- Middle of a servo motor's frame: holds the stator, sheds its heat and joins two end pieces 216 mm apart.
- Datum: front end z = 0, rear −216, y up.
- Spigots, each 8 long: 97.97 in front, 103.97 behind.
- Steel stator stack 104.22 ± 0.05, from z = −53 to −181, fitted from the rear. It must stay tight at 100 K warming. A notch 3.2 wide and 1.6 deep at its underside takes a 3 mm pin.
- Front winding ends: 98.8 across for the first 24 mm from the stack, then narrowing to 80 at their full length of 31.6.
- Four M5 bolts run through at (33.5, 46) and its quarter turns; 3 mm dowels stand 4 mm in at (−33.5, 46), both ends.
- M8 screws with 13 mm heads, on a 130 circle at 45°, must be reachable from behind the front piece.
- Room: 130 square.
- About 320 W of heat from the whole motor, in still air of 40 °C, with the front piece bolted to a black 305 mm square aluminium plate; 36 N m.
- 3,000 a year.

Everything outside runs straight along the axis, so one extrusion die can form it. 6061-T6 is strong enough for the shrink fit in an even wall; beside the bolt holes that is still to be proved.

The section is 114 mm across. Six grooves a face, 1.5 to 6.5 mm deep, add about 42 mm to each face's cooled outline, 167 mm in all. The outside then measures about 0.13 m². At 120 °C in air of 40 °C, and at 12 W/m²K, it sheds about 125 W; the rest must leave through the end pieces and the plate. Open corner channels with an 8 mm root radius pass the M8 heads.

The bores fall from 104 to 102 to 98 mm going forward, so one boring set-up from the rear cuts both registers and the stator's seat in line. The step at z = −53 stops the stack, and the 102 bore clears the winding by 1.6 mm.

The nominal fit is 0.22 mm tight. At 100 K the housing outgrows the steel by 11×10⁻⁶ × 104 × 100 = 0.11 mm. Stress in an even wall is 0.22/104 × 70 GPa = 148 MPa. Beside the bolt holes only about 2.2 mm separates hole and bore, and stress is highest there. With the largest stack the even wall carries 0.27/104 × 70 GPa = 182 MPa, and a round hole can triple that at its edge, to about 545 MPa, past the 275 MPa or so at which 6061-T6 yields. Before the die is ordered, a 104.27 mm stack must be shrunk into a trial housing machined from bar and warmed by 100 K several times; the holes' edges must show no crack. A 104.17 mm stack, which keeps only 0.17 − 0.11 = 0.06 mm of its fit at 100 K, must go through the same in a second trial housing, and both hot stacks must still hold 36 N m.

The part in CadQuery (millimetres):

```python
"""Ribbed housing."""

from math import cos, radians, sin, tan
import cadquery as cq

FLANGE_T = 12
HOUSING_L = 216
HOUSING_AT = -FLANGE_T
CLEARANCE = {3: 3.4, 4: 4.5, 5: 5.5}
POINT_ANGLE = 140  # carbide drills
RIB_HALF = 57
GROOVES = [(7.5, 13.5, 1.5), (17, 20.5, 4), (26, 32.5, 6.5)]  # from, to, depth
CENTRE_LINE_W, CENTRE_LINE_DEPTH = 1.2, 0.5
CHANNEL_FROM, CHANNEL_R, RIB_R = 38.5, 8, 0.6
FRONT_BORE = 98
STATOR_D = 104
HEAD_BORE, HEAD_BORE_L, SHOULDER_CHAMFER = 102, 30, 0.4  # room for the front end turns, beyond the stator's shoulder
TIE_XY = (33.5, 46)
TIE_D = 5
DOWEL_XY, DOWEL_D, DOWEL_L, DOWEL_IN, DOWEL_PLAY = (-TIE_XY[0], TIE_XY[1]), 3, 8, 4, 0.3
STATOR_PIN_L = 6
STATOR_PIN_FROM_END = 6
SHEET_T, SHEETS = 0.5, 256
STACK_L = SHEET_T * SHEETS
STACK_AT = -65
STACK_END_AT = STACK_AT - STACK_L
TIE_PLACES = [(TIE_XY[0], TIE_XY[1]), (-TIE_XY[1], TIE_XY[0]), (-TIE_XY[0], -TIE_XY[1]), (TIE_XY[1], -TIE_XY[0])]
STATOR_PIN_AT = STACK_END_AT + STATOR_PIN_FROM_END


def slope(length, degrees):
    return length * tan(radians(degrees))


def turned(corners, degrees):
    c, s = cos(radians(degrees)), sin(radians(degrees))
    return [(x * c - y * s, x * s + y * c) for x, y in corners]


def fourfold(quarter):
    return [corner for k in range(4) for corner in turned(quarter, 90 * k)]


def lathe(corners):
    """A round piece about Z from half its section: corners (radius, z)."""
    return cq.Workplane("XZ").polyline(corners).close().revolve(360, (0, 0, 0), (0, 1, 0))


def blind_hole(d, depth):
    """A drilled hole with its point, from z = 0 downward."""
    return lathe([(0, 0), (d / 2, 0), (d / 2, -depth), (0, -depth - slope(d / 2, 90 - POINT_ANGLE / 2))])


def housing_corners():
    """The extruded section: on each face a centre line and six grooves, at each corner a channel for the mounting bolt."""
    half = [(RIB_HALF, CENTRE_LINE_W / 2)]
    for start, end, depth in GROOVES:
        floor = RIB_HALF - depth
        half += [(RIB_HALF, start), (floor, start), (floor, end), (RIB_HALF, end)]
    half.append((RIB_HALF, CHANNEL_FROM))
    other = [(x, -y) for x, y in reversed(half)]
    return fourfold([*other, (RIB_HALF - CENTRE_LINE_DEPTH, 0), *half, (CHANNEL_FROM, CHANNEL_FROM)])


def is_channel(edge):
    """The inner corner of a mounting bolt's channel."""
    at = edge.Center()
    return max(abs(at.x), abs(at.y)) < CHANNEL_FROM + 1


def is_rib(edge):
    """A corner of a rib or groove; the centre lines stay sharp."""
    at = edge.Center()
    return not is_channel(edge) and min(abs(at.x), abs(at.y)) > CENTRE_LINE_W


def housing_bore():
    """From the rear end forward: register and stator's seat, its shoulder, the room for the end turns, and the front register."""
    rear, head, front, shoulder, mouth = STATOR_D / 2, HEAD_BORE / 2, FRONT_BORE / 2, STACK_AT - HOUSING_AT, slope(1.5, 20)
    return [(rear + mouth, -HOUSING_L), (rear, 1.5 - HOUSING_L), (rear, shoulder), (head + SHOULDER_CHAMFER, shoulder), (head, shoulder + SHOULDER_CHAMFER),
            (head, shoulder + HEAD_BORE_L), (front, shoulder + HEAD_BORE_L + head - front), (front, -1.5), (front + mouth, 0)]


housing = (
    cq.Workplane("XY")
    .polyline(housing_corners()).close()
    .extrude(-HOUSING_L)
    .edges("|Z").filter(is_rib).fillet(RIB_R)
    .edges("|Z").filter(is_channel).fillet(CHANNEL_R)
)
housing = housing.cut(lathe([(0, -HOUSING_L), *housing_bore(), (0, 0)]))

ties = cq.Workplane("XY").pushPoints(TIE_PLACES).circle(CLEARANCE[TIE_D] / 2).extrude(-HOUSING_L)
housing = housing.cut(ties)

dowel_hole = blind_hole(DOWEL_D + DOWEL_PLAY, DOWEL_L - DOWEL_IN + 1)
housing = housing.cut(dowel_hole.translate((*DOWEL_XY, 0)))
housing = housing.cut(dowel_hole.rotate((0, 0, 0), (1, 0, 0), 180).translate((*DOWEL_XY, -HOUSING_L)))

stator_pin = (
    cq.Workplane("XZ", origin=(0, -RIB_HALF, STATOR_PIN_AT - HOUSING_AT))
    .circle(DOWEL_D / 2)
    .extrude(-STATOR_PIN_L)
)
housing = housing.cut(stator_pin)

result = housing
```
